- Carries one shoulder drive of a hanging picking robot. Datum: shoulder axis; x outward, y up, z forward from the motor cover's seat.
- Plate above, at y 118: 11 mm holes at x −20 and 75, z 18 and 92; 8 mm dowel holes at x 0 and 60, z 55.
- Reducer, from behind: 90 mm pilot, 118 mm flange with eight 5.5 mm holes on 109 mm, the first at 22.5°, mounting face at z 82. Peak 200 Nm.
- In front: an 80 mm hub turns from z 108, its lugs from z 112. A 20 mm stop pin at radius 80, 62°, takes 10 kN at z 120, and 12 kN in the arm's widest pose. A 6 mm gauge pin enters at radius 68, 182°.
- Behind: cover, M4 at (70, −69) and (−88.5, 0); battery holder, M3 at (−81, 102) and (−43, 102). The cover's cable duct reaches x −141 and needs a front wall holding a 28 × 34 mm grommet at x −112, under the plate. The next arm's cable tray, at y 81.5 to 83, lies 1 mm beyond a line from x −141, z 8 to x −95, z 88.
- 600 a year.

The bracket has to hold a reducer square to a plate and take a hard blow beside it. I sand cast it in A356, heat-treat it to T6 and mill the faces that matter; 600 a year repays a pattern.

It is a box open to the rear, 80 mm deep with 1.5° of draft, so one core forms it. The rim is mostly 9 to 14 mm thick. The top is 30 mm, which leaves metal under 19 mm of M10 thread.

The front wall is 30 mm thick for the stop pin, which sits 26 mm deep. 10 kN acting 10 mm in front gives 10,000/(20 × 26) + 230,000/2,253 = 121 MPa at the edge of its seat, and the 12 kN of the widest pose give 146, against a yield of about 165 in T6. Untreated, the casting yields at about half that and the seat would give way. Round the bore, a 119 mm seat behind and a 120 mm recess in front leave 16 mm for the reducer's M5 threads; the recess also clears the turning hub.

An 8 mm fin with a stiffening ledge closes the cable duct and is notched for the grommet.

The model, in FreeCAD:

```python
"""Drive bracket."""

import FreeCAD as App
import Part
from FreeCAD import Vector
from math import cos, degrees, radians, sin, tan

SHOULDER_R = 145
PITCH = {3: 0.5, 4: 0.7, 5: 0.8, 6: 1, 8: 1.25, 10: 1.5}
CORE = {3: 2.5, 4: 3.3, 5: 4.2, 6: 5, 8: 6.8, 10: 8.5}
LEAD = 0.5
PRESS = 0.02
PLATE_Z = 118
BRACKET_SCREWS = [(u, v) for u in (125, 220) for v in (60, 134)]
BRACKET_DOWELS = [(145, 97), (205, 97)]
DOWEL_D = 8
BRACKET_FRONT_V, BRACKET_REAR_V = 42, 152
BRACKET_W = BRACKET_REAR_V - BRACKET_FRONT_V
BRACKET_OUT, BRACKET_IN = 104, -95
BRACKET_FLANK, BRACKET_CHIN, BRACKET_JAW = (100, 10), (85, -74), (43, -88)
BRACKET_KEEL, BRACKET_WAIST = (-1, -99), (BRACKET_IN, -8)
BRACKET_ROOM = [(93, 88, 12), (90, 10, 60), (82, -42, 20), (48, -76, 20), (0, -88, 16), (-81, -9, 16), (-81, 88, 12)]
BRACKET_DRAFT, ROOM_DRAFT, ROOM_DEPTH, ROOM_FILLET = 1, 1.5, 80, 4
SEAT_Z, SEAT_D, RECESS_D, RECESS_DEPTH = 82, 119, 120, 12
STOP_R = 80
STOP_ANGLE = 62
STOP_D = 20
STOP_DEPTH = 26
STOP_PRESS = 0.04
ZERO_DOWN, ZERO_R, ZERO_D, ZERO_DEPTH = 30, 68, 6, 10  # so far under level, a gauge pin passes through the lug into the bracket and masters the axis
DUCT_X, FIN_T, LEDGE_Y, LEDGE_T, FIN_FILLET = -141, 8, 83, 8, 2  # a fin with a stiffening ledge backs the cover's duct
NOTCH_X = -112
NOTCH_W = 28
NOTCH_H = 34
BATTERY_AT = (-62, 102)
BATTERY_PITCH = 38
RED_PILOT = 90
RED_PCD = 109
RED_SCREWS = 8
LUG_ANGLE = 212
COVER_FLANGE = [(104, 135, 4), (103, 50, 200), (98, -5, 200), (85, -74, 4), (43, -88, 150), (-1, -99, 6),
                (-95, -8, 6), (-95, 14, 6), (DUCT_X, 66, 10), (DUCT_X, 135, 4)]
COVER_BRACKET_SCREWS = [(70, -69), (-88.5, 0)]
UP, DOWN = Vector(0, 0, 1), Vector(0, 0, -1)


def polar(r, angle):
    return r * cos(radians(angle)), r * sin(radians(angle))


def circle_of(pcd, count, start=0):
    return [polar(pcd / 2, start + 360 * k / count) for k in range(count)]


def tapered(corners, height, taper):
    """A convex, counter-clockwise polygon of (x, y) or (x, y, corner radius), raised with draft."""
    inset = height * tan(radians(taper))
    rise = UP * height
    points = [Vector(c[0], c[1], 0) for c in corners]
    faces, ends = [], []
    for i, c in enumerate(corners):
        p = points[i]
        n_in = UP.cross((p - points[i - 1]).normalize())
        n_out = UP.cross((points[(i + 1) % len(points)] - p).normalize())
        mitre = (n_in + n_out) * (1 / (1 + n_in.dot(n_out)))
        r = c[2] if len(c) > 2 else 0
        if r > 0:
            centre = p + mitre * r
            low_in, low_out = centre - n_in * r, centre - n_out * r
            high_in = centre - n_in * (r - inset) + rise
            high_out = centre - n_out * (r - inset) + rise
            slope = Part.LineSegment(low_in, high_in).toShape()
            faces.append(slope.revolve(centre, UP, degrees(n_in.getAngle(n_out))))
        else:
            low_in = low_out = p
            high_in = high_out = p + mitre * inset + rise
        ends.append((low_in, high_in, low_out, high_out))
    for i, (_, _, low, high) in enumerate(ends):
        next_low, next_high = ends[(i + 1) % len(ends)][:2]
        faces.append(Part.Face(Part.makePolygon([low, next_low, next_high, high, low])))
    edges = [e for f in faces for e in f.Edges]
    for z in (0, height):
        rim = [e for e in edges if abs(e.CenterOfMass.z - z) < 0.01]
        faces.append(Part.Face(Part.Wire(Part.sortEdges(rim)[0])))
    solid = Part.Solid(Part.Shell(faces))
    if solid.Volume < 0:
        solid.reverse()
    return solid


def hole(at, into, d, depth, lead=0):
    """The tools for a hole from a point into the part, with a lead-in."""
    tools = [Part.makeCylinder(d / 2, depth, at, into)]
    if lead:
        tools.append(Part.makeCone(d / 2 + lead, d / 2, lead, at, into))
    return tools


def drill_depth(size, depth):
    return depth + 3 * PITCH[size]


def tapped(at, into, size, depth):
    return hole(at, into, size, depth) + hole(at, into, CORE[size], drill_depth(size, depth))


SMALL_THREAD, DOWEL_DEPTH = 11, 12  # depths of the M4 threads and of the dowel holes


def arc_cone(a, b, c):
    """The drafted cone whose foot runs through three points."""
    circle = Part.Circle(*[Vector(x, y, 0) for x, y in (a, b, c)])
    r, centre = circle.Radius, circle.Center
    cone = Part.makeCone(r, r - BRACKET_W * tan(radians(BRACKET_DRAFT)), BRACKET_W, centre)
    return cone.rotated(centre, UP, 180)  # the seam lies away from the bracket


def ledge_section(x, root):
    """The ledge's edge runs at 30 degrees to z, along the cable tray of the next arm."""
    z = FIN_T - 1 + (x - DUCT_X - 0.5) / tan(radians(30))
    top, bottom = LEDGE_Y - z * tan(radians(BRACKET_DRAFT)), LEDGE_Y - LEDGE_T + z * tan(radians(BRACKET_DRAFT))
    corners = [(x, bottom), (root, bottom), (root, top), (x, top), (x, bottom)]
    return Part.makePolygon([Vector(u, v, z) for u, v in corners])


def is_fin_root(edge):
    """The long inner edges, where the fin and its ledge meet each other and the bracket's wall."""
    c = edge.CenterOfMass
    wall = BRACKET_IN + c.z * tan(radians(BRACKET_DRAFT))
    on_wall = abs(c.x - wall) < 0.01 and 20 < c.y < 110 and 1 < c.z < BRACKET_W - 1
    on_fin = abs(c.z - FIN_T) < 0.01 and abs(c.y - (LEDGE_Y - LEDGE_T / 2)) < 5
    return edge.Length > 20 and (on_wall or on_fin)


def bracket_body():
    """The shield-shaped outside of the casting, with machining stock on its top."""
    top, root = PLATE_Z + 2.5, BRACKET_IN + 7  # the draft takes 2 of the top
    # the keel's line runs on past the arcs, which then trim the block
    beyond = (2 * BRACKET_KEEL[0] - BRACKET_WAIST[0], 2 * BRACKET_KEEL[1] - BRACKET_WAIST[1])
    block = tapered([(200, top), (BRACKET_IN, top), BRACKET_WAIST, beyond, (200, beyond[1])], BRACKET_W, BRACKET_DRAFT)
    body = block.common(arc_cone(BRACKET_KEEL, BRACKET_JAW, BRACKET_CHIN))
    body = body.common(arc_cone(BRACKET_CHIN, BRACKET_FLANK, (BRACKET_OUT, top)))
    fin = tapered([(root, 6), (root, top), (DUCT_X, top), COVER_FLANGE[8]], FIN_T, BRACKET_DRAFT)
    ledge = Part.makeLoft([ledge_section(x, root) for x in (DUCT_X + 0.5, root - 2)], True, True)
    body = body.fuse(fin).removeSplitter().fuse(ledge).removeSplitter()
    return body.makeFillet(FIN_FILLET, [e for e in body.Edges if is_fin_root(e)])


def bracket_room():
    room = tapered(BRACKET_ROOM[::-1], ROOM_DEPTH, ROOM_DRAFT)
    return room.makeFillet(ROOM_FILLET, [e for e in room.Edges if e.CenterOfMass.z > ROOM_DEPTH - 0.01])


RED_HOLES = circle_of(RED_PCD, RED_SCREWS, 22.5)
STOP_HOLE, ZERO_HOLE = polar(STOP_R, STOP_ANGLE), polar(ZERO_R, LUG_ANGLE - ZERO_DOWN)
BATTERY_HOLES = [(BATTERY_AT[0] + s * BATTERY_PITCH / 2, BATTERY_AT[1]) for s in (-1, 1)]
BRACKET_THREAD, BATTERY_THREAD = 19, 8


def on_bracket_top(points):
    return [Vector(u - SHOULDER_R, PLATE_Z, BRACKET_REAR_V - v) for u, v in points]


bracket = bracket_body().cut(bracket_room())
bracket = bracket.cut(Part.makeBox(400, 20, 200, Vector(-200, PLATE_Z, -20)))
bracket = bracket.cut(Part.makeCylinder(SEAT_D / 2, SEAT_Z))

tools = hole(Vector(0, 0, SEAT_Z), UP, RED_PILOT, BRACKET_W, LEAD)
tools += hole(Vector(0, 0, BRACKET_W), DOWN, RECESS_D, RECESS_DEPTH, LEAD)
for x, y in RED_HOLES:
    tools += hole(Vector(x, y, SEAT_Z), UP, 5, BRACKET_W - RECESS_DEPTH - SEAT_Z)  # through into the recess

stop = Vector(*STOP_HOLE, BRACKET_W)
tools += hole(stop, DOWN, STOP_D - STOP_PRESS, STOP_DEPTH, LEAD)
tools += hole(stop, DOWN, STOP_D - 0.2, STOP_DEPTH + 2)

zero = Vector(*ZERO_HOLE, BRACKET_W)
tools += hole(zero, DOWN, ZERO_D, ZERO_DEPTH, LEAD)
tools += hole(zero, DOWN, ZERO_D - 0.2, ZERO_DEPTH + 2)

tools.append(Part.makeBox(NOTCH_W, NOTCH_H, 2 * FIN_T, Vector(NOTCH_X - NOTCH_W / 2, PLATE_Z - NOTCH_H, 0)))

for x, y in COVER_BRACKET_SCREWS:
    tools += tapped(Vector(x, y, 0), UP, 4, SMALL_THREAD)
for x, y in BATTERY_HOLES:
    tools += tapped(Vector(x, y, 0), UP, 3, BATTERY_THREAD)
for at in on_bracket_top(BRACKET_SCREWS):
    tools += tapped(at, Vector(0, -1, 0), 10, BRACKET_THREAD)
for at in on_bracket_top(BRACKET_DOWELS):
    tools += hole(at, Vector(0, -1, 0), DOWEL_D - PRESS, DOWEL_DEPTH, LEAD)
    tools += hole(at, Vector(0, -1, 0), DOWEL_D - 0.2, DOWEL_DEPTH + 2)

for tool in tools:
    bracket = bracket.cut(tool)

result = bracket.removeSplitter()
Part.show(result)
```
